One leg of a robot's welded tube frame ends on top of an upright mounting plate. Design the holder that joins them. The frame must lift out for service.

Take the plate's top edge as zero height. The plate is 10 mm thick and has two M5 threads in that edge, 8 mm to either side of the leg's axis. That axis lies 4 mm ahead of the plate's middle. The leg is steel tube, 31.75 mm outside plus paint, plugged at its end for the last 22 mm so that screws can bite. Its end stands 6 mm above the plate.

A sheet cover slides in from the front and stops 23 mm ahead of the leg's axis. Screws can be reached from the front and from the robot's right.

When people lift the robot by the frame, the leg can pull with 290 N. Outdoors; 60 a year.

The frame has to drop in and lift out, so this is a cup with side screws. It is milled from an aluminium block and powder coated.

The outside is an octagon, 44 mm across its flats. That stays 1 mm clear of the cover and gives the two set screws flat faces to start on. The cup is 28 mm high: a 6 mm floor and 22 mm of bore, the same length as the tube's plug. The bore of 32.4 mm leaves room for paint, and a 1 mm chamfer guides the leg in.

Two M6 set screws, one from the front and one from the right, push the leg into the opposite wall and take out the play. They bite 14 mm above the tube's end, where the plug backs it.

Two countersunk M5 screws hold the floor to the plate. Their heads lie flush, so the leg can stand on the floor. In a lift the leg pulls 4 mm ahead of them and can pry the socket about the plate's rear edge, 5 mm behind them. Each then carries 290 × 9 / 5 / 2 = 261 N, which is little for an M5.

The two screws and the plate close their holes in the floor. Without a drain, rain that runs down the leg could stand in the cup up to the set screws, 14 mm deep, and rust the steel where they bite through the paint. So the floor has an 8 mm hole, drilled from below, 13 mm ahead of the leg's axis. It reaches 17 mm out, past the bore's wall at 16.2 mm, so the gap round the leg opens into it, and it comes out 8 mm ahead of the plate.

The part in build123d (millimetres):

```python
"""Leg socket, drawn where it stands on the robot: the plate's top edge is at z = 276 and the leg's axis at x = -210, y = -233. The front is -y and the robot's right is -x."""

from build123d import *

SOCKET_D = 44
SOCKET_BORE = 32.4
LEG_X = 210
LEG_Y = -233
LEG_FEET = {1: 62, -1: 282}
STRUT_X = 160
STRUT_Y = -56
STRUT_FOOT = 302
MAST_Y = -234
MAST_T = 10
MAST_TOP = 276
SOCKET_H = 28
CLEAR = {3: 3.4, 4: 4.5, 5: 5.5, 6: 6.6, 8: 9}
SUNK_R = 1.12  # radius of the seat of an ISO 10642 head, in thread diameters
UP = (0, 0, 1)
FRONT = (0, -1, 0)
SIDES = (1, -1)
UNDER = (Align.CENTER, Align.CENTER, Align.MAX)


def at(point, way):
    """A seat for a screw or fitting: z points out of the work."""
    return Location(Plane(point, z_dir=way))


SOCKET_SCREWS = [at((dx - LEG_X, MAST_Y + MAST_T / 2, LEG_FEET[-1]), UP) for dx in (-8, 8)]
TUBE_FEET = [Vector(side * LEG_X, LEG_Y, LEG_FEET[side]) for side in SIDES] + [Vector(side * STRUT_X, STRUT_Y, STRUT_FOOT) for side in SIDES]
FRAME_SCREWS = [at(foot + Vector(way) * SOCKET_D / 2 + Vector(0, 0, 14), way) for foot, side in zip(TUBE_FEET, SIDES * 2) for way in (FRONT, (side, 0, 0))]


def boss(places, diameter, start, end, mode=Mode.ADD):
    """A cylinder under each seat, between two depths."""
    with Locations(*[place * Pos(0, 0, -start) for place in places]):
        Cylinder(diameter / 2, end - start, align=UNDER, mode=mode)


def drill(places, diameter, start, end):
    boss(places, diameter, start, end, Mode.SUBTRACT)


def countersink(places, size, depth):
    """A clearance hole with the seat of an ISO 10642 head."""
    drill(places, CLEAR[size], 0, depth)
    with Locations(*places):
        Cone(CLEAR[size] / 2, SUNK_R * size, SUNK_R * size - CLEAR[size] / 2, align=UNDER, mode=Mode.SUBTRACT)


def lead_in(places, diameter, size=0.5):
    """Chamfers the mouth of a bore."""
    with Locations(*places):
        Cone(diameter / 2, diameter / 2 + size, size, align=UNDER, mode=Mode.SUBTRACT)


top = MAST_TOP + SOCKET_H
with BuildPart() as part:
    with BuildSketch(Plane.XY.offset(MAST_TOP)):
        with Locations((-LEG_X, LEG_Y)):
            RegularPolygon(SOCKET_D / 2, 8, major_radius=False, rotation=22.5)
    extrude(amount=SOCKET_H)
    mouth = [at((-LEG_X, LEG_Y, top), UP)]
    drill(mouth, SOCKET_BORE, 0, top - LEG_FEET[-1])
    lead_in(mouth, SOCKET_BORE, 1)
    countersink(SOCKET_SCREWS, 5, LEG_FEET[-1] - MAST_TOP)
    drill([at((-LEG_X, LEG_Y - 13, LEG_FEET[-1]), UP)], 8, 0, LEG_FEET[-1] - MAST_TOP)  # drain, ahead of the plate
    drill(FRAME_SCREWS[2:4], 6, 0, 10)

result = part.part
```
